A drone's frame is two parallel aluminium decks, and this part keeps them apart and ties them together. Some of these also anchor the landing gear, from which a fire hose hangs.

- The decks' inner faces are 64 mm apart. Each deck is 3 mm thick, with a 5.5 mm hole on the part's axis.
- M5 screws come in from both ends and reach up to 12 mm past the deck's inner face.
- Load per piece: about 250 N of pull under the hose, and 310 N of push in a 3 g landing.
- At the tightest place, the flat side of a block stands 8.4 mm from the axis.
- Rain and spray may get in.
- 1,200 a year.

Length is the one dimension that matters here: all pieces must be 64 mm, or the decks bow when the screws are tightened. A turned part with two faced ends gives that cheaply, so I take 6061-T6 bar and anodise it against the wet.

A diameter of 10 mm leaves 2.5 mm of wall round an M5 thread and stays 3.4 mm clear of the block. The section beside the thread is 59 mm², so 310 N makes only about 5 MPa. Strength doesn't set the size; the thread and the seat on the deck do.

Each end is tapped 14 mm deep, 2 mm more than the longest screw reaches, so no screw bottoms before it clamps. The core holes are 16.4 mm deep, which leaves the middle solid. Both ends are alike, so the part can't be fitted the wrong way round. A 0.5 mm chamfer takes off the burr.

The model, in CadQuery:

```python
"""Standoff."""

import cadquery as cq

DECK_GAP = 64
STANDOFF_D = 10
STANDOFF_THREAD = 14
PITCH = {2.5: 0.45, 3: 0.5, 4: 0.7, 5: 0.8, 6: 1.0, 8: 1.25}  # ISO metric coarse


def core_depth(d, depth):
    """Depth of the core hole of a blind thread."""
    return depth + 3 * PITCH[d]


def tapped(d, depth):
    """A blind tapped hole that runs from z = 0 downward."""
    thread = cq.Workplane("XY").circle(d / 2).extrude(-depth)
    core = cq.Workplane("XY").circle((d - PITCH[d]) / 2).extrude(-core_depth(d, depth))
    return thread.union(core)


hole = tapped(5, STANDOFF_THREAD)

standoff = (
    cq.Workplane("XY")
    .circle(STANDOFF_D / 2)
    .extrude(DECK_GAP)
    .edges("%CIRCLE")
    .chamfer(0.5)
    .cut(hole.translate((0, 0, DECK_GAP)))
    .cut(hole.rotate((0, 0, 0), (1, 0, 0), 180))
)

result = standoff
```
